Background: a height-adjustable keyboard arm is a parallelogram. The upper link carries the weight; this lower member keeps the tray level.

- Datum: its first pivot. The second is 224.6 mm away.
- At each pivot a 9.98 mm steel pin must sit tight in this part and turn in a pair of cheeks. The cheeks are 33 mm wide over their bushes.
- The upper link's pivots lie 50 mm straight above these two. Each has a bush with a 24 mm round flange beside the cheeks.
- The arm swings from 50.8° above level to 50.8° below. This part must end the travel both ways, against those flanges.
- It has to fit between the upper link's sides, 42 mm apart.
- Largest force along it: 5.4 kN, when someone leans on the tray at either end of the travel.
- Hands can reach it. 50 a year.

It must straddle the cheeks and still pass inside the link, which suits a channel: 3 mm DC01, laser cut and bent, 39.5 mm wide outside and 33.5 inside. That leaves 0.25 mm on each side of the bushes and 1.25 mm to the link.

The sides double as stops. At ±50.8° the two pivot lines are 50 x cos 50.8° = 31.6 mm apart. Less the flange's 12 mm radius, 19.6 mm remains, so the sides reach exactly that far from the pivot line and land on a flange at each end of the travel. No extra stop is needed.

The web begins 6 mm past each pivot and leaves the sides standing as ears round the cheeks. 5.4 kN presses on two 3 mm walls at each pin with 90 MPa. The holes are reamed together in a jig after bending, to 9.95 mm, so that they line up and grip the pins. Edges are broken 0.3 mm, then coated, with the reamed holes plugged: the pins are only 0.03 mm tight, and paint is thicker than that.

CAD program (CadQuery, mm):

```python
"""Stay. It lies under the upper link, web down, and keeps the tray level. Drawn upside down: x runs from the first pivot to the second, and the web is at +z."""

import math
import cadquery as cq

PRESS = 0.03
EDGE_BREAK = 0.3
UPPER_REACH = 206
UPPER_RISE = 174
LIFT_X = 32
LIFT_Z = (17, 67)
CHANNEL_T = 3
CHANNEL_R = 2.5
STAY_START = 6
STAY_W = 39.5
STAY_WEB = 15
LIFT_BUSH_FLANGE = 24
STAY_PIN = 9.98  # 10 f7, as its ISO 3547 bushes ask

UPPER_SLOPE = math.degrees(math.atan2(UPPER_RISE, UPPER_REACH - 2 * LIFT_X))
LIFT_L = math.hypot(UPPER_RISE, UPPER_REACH - 2 * LIFT_X)

edge = EDGE_BREAK
width = STAY_W
web = STAY_WEB
start = STAY_START
skirt = (LIFT_Z[1] - LIFT_Z[0]) * math.cos(math.radians(UPPER_SLOPE)) - LIFT_BUSH_FLANGE / 2
ear = 10

y, top = (width - CHANNEL_T) / 2, web - CHANNEL_T - CHANNEL_R - 0.5
end = [(start, web + 1), (start, top), (-ear, top), (-ear, -9), (ear, -skirt)]


def block(w, height, r):
    """A long block that stands below the skirt, with its upper edges rounded."""
    return (
        cq.Workplane("XY", origin=(-2 * ear, 0, -skirt - 1))
        .box(LIFT_L + 4 * ear, w, height + skirt + 1, centered=(False, True, False))
        .edges("|X and >Z")
        .fillet(r)
    )


# The bent channel
channel = block(width, web, CHANNEL_R + CHANNEL_T).cut(
    block(width - 2 * CHANNEL_T, web - CHANNEL_T, CHANNEL_R)
)

# Its outline from the side, with rounded ears
side = (
    cq.Workplane("XZ")
    .polyline(end + [(LIFT_L - x, z) for x, z in end[::-1]])
    .close()
    .extrude(width, both=True)
    .edges("|Y and (<X or >X)")
    .edges(">Z")
    .fillet(top - 1)
    .edges("|Y")
    .filter(lambda e: e.Center().z < 0)
    .fillet(6)
)
part = channel.intersect(side)

# Break both sides of the cut faces, but not the bend lines or the edges across the sheet
part = (
    part.edges()
    .filter(lambda e: abs(abs(e.Center().y) - y) > 0.01 and e.Length() < LIFT_L - 2 * start - 0.1)
    .chamfer(edge)
)

# Pin holes through both flanges
pins = (
    cq.Workplane("XZ")
    .pushPoints([(0, 0), (LIFT_L, 0)])
    .circle((STAY_PIN - PRESS) / 2)
    .extrude(width, both=True)
)

result = part.cut(pins)
```
